This pulley drives one track of a pool robot. "Out" is the distance from the robot's middle plane.

- At 72 rpm it moves the track at 0.2 m/s. Peak torque is 5 N m, a pull of about 190 N.
- The track lies from 154.5 to 182.5 out and wraps the pulley by 145°. Its band is 3 mm thick with the pitch line in the middle. Round teeth of 2.3 mm radius are centred on its inner face, 9.29 mm apart.
- Torque arrives through a stainless hub, a hexagon 17 mm across flats with rounded corners, from 157.2 to 181.2 out, on an 8 mm shaft.
- A side plate offers an 8.3 mm support hole from 186.2 out, behind a 1 mm thrust washer.
- It runs wet, with grit; 8,000 a year.

The speed asks for 167 mm of track per turn, which is 18 teeth at 9.29 mm. That puts the pitch line at 26.6 mm radius, and the drum under the band at 25.1. The grooves have 2.7 mm radius, 0.4 more than the teeth, so grit finds a way out. About seven teeth share the 190 N, some 27 N each.

Acetal runs wet against the rubber and in the side plate. I mould it over the hexagonal hub, whose flats spread 5 N m at about 5 MPa. The drum is hollow, with a boss round the hub and six ribs, to avoid a thick lump that would sink. An 8 mm stub, 11 mm long, runs in the side plate's hole, so the shaft doesn't carry the track's pull alone.

CAD program (FreeCAD, mm):

```python
"""Drive pulley."""

import math
import FreeCAD as App
import Part
from FreeCAD import Vector

DRAFT = 0.6  # degrees, on bosses and ribs
RIB_BLEND = 1
TRACK_OUT = (154.5, 182.5)
TRACK_BAND = 3
GROOVE_R = 2.7
TRACK_MID = sum(TRACK_OUT) / 2
WHEEL_TEETH, WHEEL_PITCH_R = 23, 34
PULLEY_TEETH = 18
PULLEY_PITCH_R = WHEEL_PITCH_R * PULLEY_TEETH / WHEEL_TEETH
PULLEY_OUT, PULLEY_STUB_D = (153, 185, 196), 8  # rim's end, face, stub's end
INSERT_AF, INSERT_OUT = 17, (157.2, 181.2)  # the pulley's steel hub
SHAFT_D = 8

ORIGIN, Z_AXIS = Vector(0, 0, 0), Vector(0, 0, 1)


def tan(degrees):
    return math.tan(math.radians(degrees))


def cone(d, z0, z1, draft=DRAFT):
    """A round that is d across at z0 and narrows towards z1."""
    h = abs(z1 - z0)
    base = Vector(0, 0, min(z0, z1))
    if not draft:
        return Part.makeCylinder(d / 2, h, base)
    low, high = d / 2, d / 2 - h * tan(draft)
    if z1 < z0:
        low, high = high, low
    # the seam lies midway between two ribs
    return Part.makeCone(low, high, h, base).rotated(ORIGIN, Z_AXIS, 20)


def slab(x0, x1, y0, y1, z0, z1, draft=DRAFT):
    """A block that has its size at z0 and narrows towards z1."""
    def outline(z, inset):
        a, b, c, d = x0 + inset, x1 - inset, y0 + inset, y1 - inset
        return Part.makePolygon([Vector(a, c, z), Vector(b, c, z), Vector(b, d, z), Vector(a, d, z), Vector(a, c, z)])

    return Part.makeLoft([outline(z0, 0), outline(z1, abs(z1 - z0) * tan(draft))], True, True)


def turned(profile, angle=360):
    """A body of revolution about z from (radius, z) points."""
    points = [Vector(r, 0, z) for r, z in profile]
    return Part.Face(Part.makePolygon(points + points[:1])).revolve(ORIGIN, Z_AXIS, angle)


def toothed(pitch_r, teeth, z0, z1):
    """A drum with round grooves for the track's teeth, the first on +x; true to size under the track's middle, it narrows to a chamfer at z1."""
    r = pitch_r - TRACK_BAND / 2
    on = lambda z: (r + (z - TRACK_MID) * tan(DRAFT), z)
    drum = turned([(0, z0), on(z0), on(z1 + 1), (on(z1)[0] - 0.7, z1), (0, z1)])
    groove = cone(2 * GROOVE_R, z0, z1 - 12, -DRAFT).translated(Vector(r, 0, 0))
    return drum, [groove.rotated(ORIGIN, Z_AXIS, k * 360 / teeth) for k in range(teeth)]


def insert_outline(z0, z1):
    r = INSERT_AF / 2 / math.cos(math.radians(30))
    corners = [Vector(r * math.cos(math.radians(60 * k)), r * math.sin(math.radians(60 * k)), z0) for k in range(6)]
    prism = Part.Face(Part.makePolygon(corners + corners[:1])).extrude(Vector(0, 0, z1 - z0))
    middle = (z0 + z1) / 2
    return prism.makeFillet(1.5, [e for e in prism.Edges if abs(e.CenterOfMass.z - middle) < 0.01])


def make_drive_pulley():
    rim, face, stub = PULLEY_OUT
    mouth, floor = INSERT_OUT
    drum, grooves = toothed(PULLEY_PITCH_R, PULLEY_TEETH, face - 1, rim)
    pulley = drum.cut(grooves)
    pulley = pulley.cut(cone(41.5, rim, floor)).removeSplitter()
    pulley = pulley.fuse(cone(INSERT_AF + 6.5, floor, mouth - 2)).removeSplitter()
    rib = slab(10, 21.3, -1.1, 1.1, floor, mouth)
    pulley = pulley.fuse([rib.rotated(ORIGIN, Z_AXIS, 50 + 60 * k) for k in range(6)]).removeSplitter()

    # the inside corners: all edges from the floor to the ribs' tops, but for the tops' long sides
    inside_corners = [
        e for e in pulley.Edges
        if all(mouth - 0.01 < v.Z < floor + 0.01 for v in e.Vertexes)
        and not (e.CenterOfMass.z < mouth + 0.01 and e.Length > 5)
    ]
    pulley = pulley.makeFillet(RIB_BLEND, inside_corners)

    pulley = pulley.fuse(cone(13.6, face, face - 2, draft=0)).removeSplitter()
    pulley = pulley.fuse(cone(PULLEY_STUB_D, face, stub)).removeSplitter()
    pulley = pulley.cut(insert_outline(mouth, floor))
    pulley = pulley.cut(cone(SHAFT_D + 2.5, mouth - 2, mouth, draft=30))
    pulley = pulley.cut(cone(3.8, stub + 1, floor))
    return pulley.removeSplitter()


result = make_drive_pulley()
Part.show(result)
```
